Operator's panel and lid of a small control console. Datum: x from the middle, y back from the base's front, z up from the bench. The panel rises at 29° from y −4, z 124; s runs up it.

- A 108 x 215 mm film keypad in a 122 x 230 frame is bonded on, centred at s 121.
- Circuit board 10 mm beneath, M3 fixings (x,s): (±45,23), (0,55), (±45,88), (0,88), (±45,192).
- Displays under 39x15 windows at x −26.5 and 49x15 at x 19.5, both at s 125 and 159.5. Lamps at x −4, 15, 34, s 180.
- Keys pressed through the film: (±11,103), (±33,103), (0,74), (±29,74); larger ones (−28,37), (30,37).
- Base: 145 mm inside, rim at z 99, a 4 mm stud on each inner side at y 10, z 92.
- Rear posts, M3, at x ±50, z 226, meet it at y 208.5; the rear casing goes on after the lid, and its roof starts there at z 242.
- Needs an earth point and removal from the rear only.
- 60 a year.

Finger pressure and an earth connection suit folded metal: 1.5 mm 304, laser-cut, bent and passivated.

The lid is 144.6 mm wide, so it slips into the base with 0.2 mm each side. Its side skirts reach down to z 82, 17 mm inside the rim. Each skirt has a 4.4 mm slot open to the front. The lid is set down 11 mm to the rear and pushed forward, and the slots take the studs. Two clinch nuts in the rear flange then hold it, so no screw shows in front. An M4 earth stud sits in the same flange.

Window openings are 3 mm smaller than the windows each way, which leaves a 1.5 mm ledge to bond to. Key openings are 20 x 15 mm, and 25 x 17 and 34 x 17 for the large keys, so the film can flex. Only 2 mm of metal stays between the upper keys; the bonded film covers it.

The model, in CadQuery:

```python
"""Console lid."""

import math
import cadquery as cq

T, WALL_T = 1.5, 2  # stainless sheet; WALL_T only sets how deep the cuts go
SEAM = 0.5  # between two flanges at a corner
CLINCH_HOLE = {3: 4.2, 4: 5.4}
CONSOLE_HALF = 74
CONSOLE_SEAM_Z = 99
LID_NOSE_Y, LID_NOSE_Z, LID_SLOPE, LID_REAR, LID_FLANGE_Z, LID_SKIRT_Z, LID_PLAY = -4, 124, 29, 208.5, 217, 82, 0.2
WINDOWS = {"Temperature window": (39, 15, [(-26.5, 159.5), (-26.5, 125)]), "Time window": (49, 15, [(19.5, 159.5), (19.5, 125)])}
KEYS = {"Key": (20, 9, [(x, 103) for x in (-33, -11, 11, 33)] + [(x, 74) for x in (-29, 0, 29)]), "Stop key": (21, 15, [(-28, 37)]), "Start key": (30, 15, [(30, 37)])}
KEY_OPENINGS = {"Key": (20, 15), "Stop key": (25, 17), "Start key": (34, 17)}
LAMPS, LAMP_D, WINDOW_LEDGE = [(x, 180) for x in (-4, 15, 34)], 3.2, 1.5
DISPLAY_SCREWS = [(-45, 23), (45, 23), (0, 55), (-45, 88), (45, 88), (0, 88), (-45, 192), (45, 192)]
LID_SCREWS = [(-50, 226), (50, 226)]
LID_STUD = (10, 92)
LID_HOOK_W = 4.4
LID_EARTH = (28, 226)
RIGHT = (1, 0, 0)
SLOPE = math.radians(LID_SLOPE)
LID_CREST = LID_NOSE_Z + (LID_REAR - LID_NOSE_Y) * math.tan(SLOPE)
LID_NORMAL = (0, -math.sin(SLOPE), math.cos(SLOPE))
LID_FACE = cq.Plane((0, LID_NOSE_Y, LID_NOSE_Z), RIGHT, LID_NORMAL)


def under(y, depth):
    """The (y, z) point at y that lies depth below the sloping face."""
    return (y, LID_NOSE_Z + (y - LID_NOSE_Y) * math.tan(SLOPE) - depth / math.cos(SLOPE))


def pierce(plane, d, points):
    """Round holes through a sheet whose one face lies in the plane."""
    return cq.Workplane(plane).pushPoints(points).circle(d / 2).extrude(WALL_T, both=True)


def window(plane, w, h, r, points):
    opening = cq.Sketch().rect(w, h).vertices().fillet(r)
    return cq.Workplane(plane).pushPoints(points).placeSketch(opening).extrude(WALL_T, both=True)


half, radius, step = CONSOLE_HALF - T - LID_PLAY, 2 * T, T + SEAM
flat = half - radius
nose, crest = (LID_NOSE_Y, LID_NOSE_Z), (LID_REAR, LID_CREST)
inner_nose, inner_crest = under(LID_NOSE_Y + T, T), under(LID_REAR - T, T)

# front, slope and rear in one bent strip
lid = (
    cq.Workplane("YZ")
    .polyline([
        (LID_NOSE_Y, CONSOLE_SEAM_Z), nose, crest, (LID_REAR, LID_FLANGE_Z),
        (LID_REAR - T, LID_FLANGE_Z), inner_crest, inner_nose, (LID_NOSE_Y + T, CONSOLE_SEAM_Z),
    ])
    .close()
    .extrude(flat, both=True)
)
for corner, r in [(inner_nose, radius - T), (inner_crest, radius - T), (nose, radius), (crest, radius)]:
    lid = lid.edges(cq.selectors.NearestToPointSelector((0, *corner))).fillet(r)

# front and rear flanges reach the full width below their bends
nose_setback = radius * math.tan(math.radians(90 - LID_SLOPE) / 2)
crest_setback = radius * math.tan(math.radians(90 + LID_SLOPE) / 2)
front = cq.Workplane("XY", origin=(0, LID_NOSE_Y, CONSOLE_SEAM_Z)).box(
    2 * half, T, LID_NOSE_Z - nose_setback - CONSOLE_SEAM_Z, centered=(True, False, False)
)
rear = cq.Workplane("XY", origin=(0, LID_REAR - T, LID_FLANGE_Z)).box(
    2 * half, T, LID_CREST - crest_setback - LID_FLANGE_Z, centered=(True, False, False)
)

# slope with the bends along its two sides
q, inner = math.sqrt(0.5), radius - T
slope_length = (LID_REAR - LID_NOSE_Y) / math.cos(SLOPE) - nose_setback - crest_setback
slope = (
    cq.Workplane(cq.Plane(LID_FACE.toWorldCoords((0, nose_setback, 0)), RIGHT, LID_FACE.yDir))
    .moveTo(-half, radius)
    .threePointArc((-flat - radius * q, radius - radius * q), (-flat, 0))
    .lineTo(flat, 0)
    .threePointArc((flat + radius * q, radius - radius * q), (half, radius))
    .lineTo(half - T, radius)
    .threePointArc((flat + inner * q, radius - inner * q), (flat, T))
    .lineTo(-flat, T)
    .threePointArc((-flat - inner * q, radius - inner * q), (-half + T, radius))
    .close()
    .extrude(slope_length)
)

# side flanges
cheek = (
    cq.Workplane("YZ", origin=(half - T, 0, 0))
    .polyline([
        (LID_NOSE_Y + T + SEAM, CONSOLE_SEAM_Z), (step, CONSOLE_SEAM_Z), (step, LID_SKIRT_Z),
        (LID_REAR - T - SEAM, LID_SKIRT_Z), under(LID_REAR - T - SEAM, radius), under(LID_NOSE_Y + T + SEAM, radius),
    ])
    .close()
    .extrude(T)
)
lid = lid.union(slope).union(front).union(rear).union(cheek).union(cheek.mirror("YZ"))

rear_face = cq.Plane((0, LID_REAR, 0), RIGHT, (0, -1, 0))
lid = lid.cut(pierce(rear_face, CLINCH_HOLE[3], LID_SCREWS))
lid = lid.cut(pierce(rear_face, 4, [LID_EARTH]))
lid = lid.cut(
    cq.Workplane("YZ")
    .center(0, LID_STUD[1])
    .slot2D(2 * LID_STUD[0] + LID_HOOK_W + 1, LID_HOOK_W)
    .extrude(CONSOLE_HALF, both=True)
)
for w, h, points in WINDOWS.values():
    lid = lid.cut(window(LID_FACE, w - 2 * WINDOW_LEDGE, h - 2 * WINDOW_LEDGE, 1, points))
for name, (_, _, points) in KEYS.items():
    lid = lid.cut(window(LID_FACE, *KEY_OPENINGS[name], 2, points))
lid = lid.cut(pierce(LID_FACE, LAMP_D, LAMPS))
lid = lid.cut(pierce(LID_FACE, CLINCH_HOLE[3], DISPLAY_SCREWS))

result = lid
```
